Needed at 5,000 a year, this is the middle foot of a three-leg Z in a folding rule: one neighbour folds onto its lower face and the other onto its upper, and all three must open into one straight line. Taking the middle of its first end as datum, one hinge axis crosses the leg at 0 mm, 2.34 mm below mid-thickness, and the other at 304.8 mm, 2.34 mm above; the folded neighbours' faces are 4.88 mm apart. Each hinge has a 4.5 mm barrel, 20.2 mm long, and two 0.91 mm plates at 4.385 mm either side of the leg's middle, which reach 17 mm in and are crossed at mid-thickness by 2 mm pins 6.5 and 13.5 mm from the axis; it slips at up to 0.5 N m, the outer edge reads in eighths of an inch, and the rule is kept in damp workshops.

The leg has to be exactly one foot between axes and stop its neighbours by butting, so both ends are cut square in the planes of the axes. I make it in quarter-sawn maple, light and steady, 20.2 mm wide to match the barrels. At 4.48 mm thick it leaves 0.2 mm to each folded neighbour for finish, planing error and swelling.

The two ends are alike but turned over. Each has a hollow of 5.2 mm diameter in the face its hinge folds on, 0.35 mm clear of the barrel all round. Two slots, 1 mm wide from a stock saw, give the plates 0.09 mm of play to find their places, and at 17.5 mm deep they never stop the plates before the wood butts. Cross holes are reamed 1.98 mm through wood and plates together, with the legs clamped straight. They leave 1.25 mm of wood above and below, or 0.95 mm under a line. Eighths are cut in both faces before assembly.

The part in CadQuery (millimetres):

```python
"""Near middle leg."""

from math import copysign, gcd, radians, tan
import cadquery as cq

INCH = 25.4
NEAR = -1
LEG_L, LEG_W, LEG_T = 12 * INCH, 20.2, 4.48  # the 4.88 between the folded neighbours, less a gap to each
FOLD_GAP = 0.2  # between folded faces; takes the shellac, the planing tolerance and the swelling
EDGE_BREAK = 0.2
LAYER_PITCH = LEG_T + FOLD_GAP
SIXTEENTH = INCH / 16
TICK_L = {2: 5, 4: 7, 8: 9.5, 16: 17.5}  # by the sixteenths in the division
GAUGE_LINES = (TICK_L[2], TICK_L[4], 16.6, TICK_L[16])
TICK_DEPTH, GAUGE_DEPTH, VEE_ANGLE = 0.3, 0.15, 60
HOLLOW_D = 5.2
EYE_OFFSET = LAYER_PITCH / 2  # from a leg's middle plane to the pivot
PLATE_T = 0.76
THICK_PLATE_T = 0.91  # a middle leg's two plates are as strong as the other leg's three
SPACER_L = 3.55
THICK_PLATE_Y = SPACER_L + (PLATE_T + THICK_PLATE_T) / 2
TWO_PLATES = (-THICK_PLATE_Y, THICK_PLATE_Y)  # in the middle legs
SLOT_W = 1  # stock saw; the play takes up the scatter of the barrel's stack
SLOT_L = 17.5  # past the plates, so that the leg ends butt before a plate bottoms
PIN_X = (6.5, 13.5)
PIN_HOLE = 1.98  # H7: a light press fit in the plates, and no more than the wood springs back from


def divisions(length):
    """Place and length of each tick, in eighths."""
    return [(n * SIXTEENTH, TICK_L[gcd(n, 16)]) for n in range(2, round(length / SIXTEENTH), 2)]


def vee(workplane, u, z, depth, length):
    """A scribed line along the workplane's normal, in the upper (z > 0) or lower face."""
    half = depth * tan(radians(VEE_ANGLE / 2))
    points = [(u - half, z), (u + half, z), (u, z - copysign(depth, z))]
    return workplane.polyline(points).close().extrude(length).val()


def slat(side):
    """A leg from x = 0, centred in width and thickness, divided on both faces."""
    leg = cq.Workplane("YZ").rect(LEG_W, LEG_T).extrude(LEG_L).edges("|X").chamfer(EDGE_BREAK)
    for z in (LEG_T / 2, -LEG_T / 2):
        lines = [vee(cq.Workplane("YZ"), side * (LEG_W / 2 - y), z, GAUGE_DEPTH, LEG_L)
                 for y in GAUGE_LINES]
        # ticks run in from the divided edge
        ticks = [vee(cq.Workplane("XZ", origin=(0, side * LEG_W / 2, 0)), x, z, TICK_DEPTH, side * length)
                 for x, length in divisions(LEG_L)]
        leg = leg.cut(cq.Compound.makeCompound(lines)).cut(cq.Compound.makeCompound(ticks))
    return leg


def knuckle_seat(x, up, slots):
    """What a knuckle takes out of the leg's end at x: hollow in the face up, slots and pin holes."""
    inward = 1 if x == 0 else -1
    hollow = (
        cq.Workplane("XZ")
        .center(x, up * EYE_OFFSET)
        .circle(HOLLOW_D / 2)
        .extrude(LEG_W / 2, both=True)
    )
    plate_slots = (
        cq.Workplane("XY")
        .pushPoints([(x + inward * SLOT_L / 2, y) for y in slots])
        .box(SLOT_L, SLOT_W, LEG_T)
    )
    pin_holes = (
        cq.Workplane("XZ")
        .pushPoints([(x + inward * pin, 0) for pin in PIN_X])
        .circle(PIN_HOLE / 2)
        .extrude(LEG_W / 2, both=True)
    )
    return hollow.union(plate_slots).union(pin_holes)


side = NEAR

result = (
    slat(side)
    .cut(knuckle_seat(0, -1, TWO_PLATES))
    .cut(knuckle_seat(LEG_L, 1, TWO_PLATES))
)
```
